The cover of a busway plug-in unit snaps shut under a pivoting catch, which a finger releases and a padlock with a 6 mm shackle can block; 3,000 a year, for dry rooms. From the pivot, a 7 mm neck that leaves 2.58 mm for the catch's thickness, the shut cover's outer face is 36 mm outward, and its slot runs from 5.7 to 30.9 mm to one side. On that same side a spring of 12 mm outside and 10 mm inside diameter, 28 mm long and pushing with 13 N, stands 23 mm outward of the pivot on a seat 52 mm to the side, whose near edge, 15 mm outward, can serve as a stop; a 150 N pull at the cover's edge puts 156 N on the catch.

All the catch's work lies in one plane, so it is a flat laser-cut plate of S355 steel, 2.28 mm thick, with no bends.

A barb sits 0.6 mm above the shut cover and overlaps the slot's end by 6.7 mm. It bears almost in line with the pivot, so a pull on the cover doesn't turn the catch open. The neck behind it is 18 mm deep and sees about 20 MPa at 156 N. Turning the catch 12 degrees brings the barb 0.9 mm clear, and the slot's far end stops it there.

The nose slopes at 23 degrees, so the closing cover pushes it aside. It stands 24 mm proud for the finger, which needs about 13 x 23 / 50 = 6 N to start it. The 10 mm hole lies just outside the cover, which can't lift past a shackle.

An 8.6 mm wide nib holds the spring in place, and an arm beside it meets the seat's edge to set the rest position.

The part in build123d (millimetres):

```python
"""Catch."""

from build123d import *

SHEET = 1.52
MEDIUM = 2.28
PLAY = 0.3
DEPTH = 178.5
RETURN_LENGTH, NIB, NIB_LENGTH = 28, 4.3, 5
CATCH_X = 144
CATCH_NECK, CATCH_CHIN, CATCH_BELLY, CATCH_SPRING = -6, (49, -21), -24, 23
BUSH_NECK = 7
CUT = Mode.SUBTRACT


def outline(points, corner=0):
    with BuildSketch() as shape:
        with BuildLine():
            Polyline(points, close=True)
        make_face()
        if corner:
            fillet(shape.vertices(), corner)
    return shape.sketch


def panel(x0, x1, y0, y1, corner=0):
    return outline([(x0, y0), (x1, y0), (x1, y1), (x0, y1)], corner)


def circles(places, d):
    with BuildSketch() as shape:
        with Locations(*places):
            Circle(d / 2)
    return shape.sketch


barb, seat = DEPTH + SHEET + 0.6 - CATCH_X, CATCH_BELLY - RETURN_LENGTH
with BuildPart() as catch:
    with BuildSketch(Plane.XZ):
        add(outline([(-9, 9), (-9, -9), (5, CATCH_BELLY), (5, seat - 6), (CATCH_SPRING - 8, seat - 6), (CATCH_SPRING - 8, CATCH_BELLY),
                     (36, CATCH_BELLY), CATCH_CHIN, (60, -11), (60, -8), (barb + 2, 1), (barb, 1), (barb, CATCH_NECK),
                     (26, CATCH_NECK), (9, 9)], 0.5))
        add(panel(CATCH_SPRING - NIB, CATCH_SPRING + NIB, CATCH_BELLY - NIB_LENGTH, CATCH_BELLY + 2, 1))
        add([circles([(0, 0)], BUSH_NECK + PLAY), circles([(44, -12)], 10)], mode=CUT)  # pivot and padlock
    extrude(amount=-MEDIUM)

result = catch.part
```
